Parents must be able to take off the front of a home robot's chest without tools, and once on, it has to hold a 60 x 111 mm terminal in place while children press the screen. With y rearward from the waist axis and z from the floor, the terminal's face is at y = -55, its middle at z = 239.8, and its screen, key and loudspeaker lie within 49 mm of width from z = 188 to 291. The cover meets a cradle at y = -42.5, whose rim runs from z = 170 to 315.5 and is 86 to 101 wide; the cradle's 2 mm floor behind, from y = -39 to -41, has slots of 2.2 x 8.4 at x = ±36, z = 210.6 and 277.6, and a separate catch, 29 mm wide at its foot at z = 299, fills the top middle and blocks upward movement. The torso's wall lies against the back of that floor, as far as y = -37, and has larger slots for the hooks, 3.4 x 12.1 at x = ±36, z = 209.35 and 276.35. Ribs on the cradle's floor hold the terminal sideways, and two foam strips, squeezed to 1 mm, back it. Yearly need: 1,000.

Taking it off by hand rules out screws, so the cover hangs on the cradle. Four hooks, 1.8 x 8 mm, go through the slots; the cover then slides down 2.6 mm and about 2.4 mm of each hook lies behind the floor. A chamfer in each hook's notch draws the cover in. The catch then stops it from rising, and bears in a notch in the top edge.

It is moulded in ABS with walls of about 2 mm, domed to 16 mm deep. Round the window the front thickens to about 3.5 mm, where it cools last and may show sink marks, and then slopes down to 0.85 mm at the window's edge. The window is 56.6 x 107.5 mm inside: large enough for key and loudspeaker, yet it laps the terminal by about 1.7 mm all round and so keeps it from coming forward. A press on the screen goes the other way, into the foam and the cradle's floor. The window opens to 66 x 113.5 mm at the front, so that a finger reaches the screen's edge.

The hooks' notches are undercut, and two slides in the mould form them. Two 1.5 mm pinholes sit near the upper corners.

The part in build123d (millimetres):

```python
"""Chest cover."""

import math
from functools import cache
from build123d import *

WALL = 2.0  # large shells
DRAFT = 1.5
INSIDE = WALL / 2  # radius of the corners in which two walls meet
BOTH = (1, -1)
TORSO_FRONT = 39
CRADLE_DEPTH = 3.5
CHEST_Y = -TORSO_FRONT - CRADLE_DEPTH
CHEST_ROWS = (  # depth, half width at the top and at the bottom, bottom, top, upper and lower corner
    (0, 50.3, 42.8, 170, 315.5, 11, 22),
    (3.5, 49.4, 42.2, 171.2, 314, 11, 21),
    (8.5, 45.7, 40.1, 174.2, 309.2, 11, 17.5),
    (13, 40, 37.3, 178.2, 303, 10.5, 13.5),
    (16, 35.2, 34.6, 181.2, 298.8, 10, 10),
)
CHEST_ARCH = 1.5  # the top edge rises so much to its middle
SCREEN_Y = -55
BEZEL_OUTER = (66, 113.5, 8)  # width, height, corner
BEZEL_INNER = (56.6, 107.5, 3)
BEZEL_Z = 239.8
CATCH_OUTLINE = ((14.5, 298.8, 4.5), (17.3, 322, 0))
PINHOLE = (41.3, 294, 1.5)  # x, z, diameter
HOOK_X, HOOK_Z, HOOK_T, HOOK_W, HOOK_DROP, HOOK_TIP = 36, (208, 275), 1.8, 8, 2.5, 2.9
CHEST_GATE_Z = CHEST_ROWS[0][3] + 0.4
Y = Vector(0, 1, 0)
FRONT = Plane.XZ  # a sketch in x and z, drawn out toward -y


def tan(degrees):
    return math.tan(math.radians(degrees))


def mirrored(half):
    """A whole outline from its +x half, counter-clockwise."""
    return (*half, *((-x, *rest) for x, *rest in reversed(half) if x))


def rounded(corners, plane=Plane.XY, inset=0.0):
    """The face inside corners (u, v, radius), moved in by inset."""
    spots = [Vector(u, v) for u, v, _ in corners]
    hand = math.copysign(1, sum(a.cross(b).Z for a, b in zip(spots, spots[1:] + spots[:1])))
    ends, edges = [], []
    for k, (_, _, r) in enumerate(corners):
        back, on = (spots[k - 1] - spots[k]).normalized(), (spots[(k + 1) % len(spots)] - spots[k]).normalized()
        half, middle = math.radians(back.get_angle(on)) / 2, (back + on).normalized()
        convex = math.copysign(1, on.cross(back).Z) * hand
        tip = spots[k] + middle * (convex * inset / math.sin(half))
        r = max(r - convex * inset, 0.3) if r else 0
        ends.append((tip + back * (r / math.tan(half)), tip + middle * (r / math.sin(half) - r), tip + on * (r / math.tan(half))))
    for (a, m, b), (following, _, _) in zip(ends, ends[1:] + ends[:1]):
        if (a - b).length > 1e-6:
            edges.append(Edge.make_three_point_arc(*map(plane.from_local_coords, (a, m, b))))
        edges.append(Edge.make_line(plane.from_local_coords(b), plane.from_local_coords(following)))
    face = Face(Wire(edges))
    return face if face.normal_at().dot(plane.z_dir) > 0 else -face


def oblong(width, height, corner=0, u=0, v=0):
    return tuple((u + a * width / 2, v + b * height / 2, corner) for a, b in ((1, -1), (1, 1), (-1, 1), (-1, -1)))


def prism(corners, plane, start, end, inset=0.0, draft=0.0):
    """An outline drawn out from start to end along the plane's normal; draft narrows it toward end."""
    faces = [rounded(corners, plane.offset(h), inset + abs(h - start) * tan(draft)) for h in (start, end)]
    if draft:
        return Solid.make_loft([face.outer_wire() for face in faces], ruled=True)
    return Solid.extrude(faces[0], plane.z_dir * (end - start))


def rod(at, way, d, length, draft=0.0):
    """A round pin from a point; draft widens it on its way."""
    plane = Plane(at, z_dir=way)
    return Solid.make_cone(d / 2, d / 2 + length * tan(draft), length, plane) if draft else Solid.make_cylinder(d / 2, length, plane)


def lofted(faces):
    return Solid.make_loft([face.outer_wire() for face in faces])


def chest_section(row):
    _, top_half, low_half, low, high, upper, lower = row
    return mirrored(((low_half, low, lower), (top_half, high - CHEST_ARCH, upper), (0, high, 600)))


@cache
def chest_body(inset=0.0):
    backs, ins = (0, 0.35, 0.65, 0.8, 0.85), (1, 0.93, 0.75, 0.6, 0.5)
    return lofted([rounded(chest_section(row), FRONT.offset(row[0] - CHEST_Y - inset * back), inset * share) for row, back, share in zip(CHEST_ROWS, backs, ins)])


def rib(corners, plane, start, end):
    """Drawn from its free edge at start to its root at end."""
    return prism(corners, plane, start, end, 0, -0.6)


def hook_notches(reach=HOOK_T):
    """The cradle's floor slides into them; the chamfer draws the cover in."""
    low, front, back = -HOOK_W / 2, -TORSO_FRONT - WALL - 0.2, 0.1 - TORSO_FRONT
    notch = ((front, low - 1), (back + 0.6, low - 1), (back + 0.6, low), (back, low + 0.6), (back, low + HOOK_DROP), (front, low + HOOK_DROP))
    return {s: [prism(tuple((y, z + up, 0) for y, up in notch), Plane.YZ, s * (HOOK_X - HOOK_T), s * (HOOK_X + reach)) for z in HOOK_Z] for s in BOTH}


def cover_hooks():
    """Bayonet hooks: the cover is set on high and slid down, and the catch then keeps it from rising."""
    with BuildPart() as hooks:
        add([rib(oblong(HOOK_T, HOOK_W, 0, s * HOOK_X, z), FRONT, TORSO_FRONT - HOOK_TIP, 57) for s in BOTH for z in HOOK_Z])
        add([notch for side in hook_notches().values() for notch in side], mode=Mode.SUBTRACT)
    return hooks.part


def catch_notch(inset=0.0, draft=0.0):
    return prism(mirrored(CATCH_OUTLINE), FRONT, TORSO_FRONT, 62, inset, draft)


def bezel():
    front = CHEST_ROWS[-1][0] - CHEST_Y
    lip = Solid.make_loft([rounded(oblong(*size, 0, BEZEL_Z), FRONT.offset(y)).outer_wire() for size, y in ((BEZEL_INNER, 0.9 - SCREEN_Y), (BEZEL_OUTER, front))], ruled=True)
    return [lip, prism(oblong(*BEZEL_INNER, 0, BEZEL_Z), FRONT, -1 - SCREEN_Y, 0.9 - SCREEN_Y)]


@cache
def chest_room():
    with BuildPart() as room:
        add(chest_body(WALL))
        split(bisect_by=FRONT.offset(0.05 - SCREEN_Y), keep=Keep.BOTTOM)
    return room.part


x, z, d = PINHOLE
with BuildPart() as room:
    add(chest_room())
    fillet(room.faces().sort_by(Axis.Y)[0].edges(), INSIDE)
    add(cover_hooks(), mode=Mode.SUBTRACT)
with BuildPart() as tips:
    add(cover_hooks())
    split(bisect_by=FRONT.offset(-CHEST_Y), keep=Keep.BOTTOM)
with BuildPart() as cover:
    add(chest_body())
    add(room.part, mode=Mode.SUBTRACT)
    add(tips.part)
    split(bisect_by=Plane((0, CHEST_Y, CHEST_GATE_Z), z_dir=(0, tan(DRAFT), 1)))  # a flat for the gate
    add([*bezel(), catch_notch(), *(rod((s * x, CHEST_Y - 1, z), -Y, d, 15) for s in BOTH)], mode=Mode.SUBTRACT)

result = cover.part
```
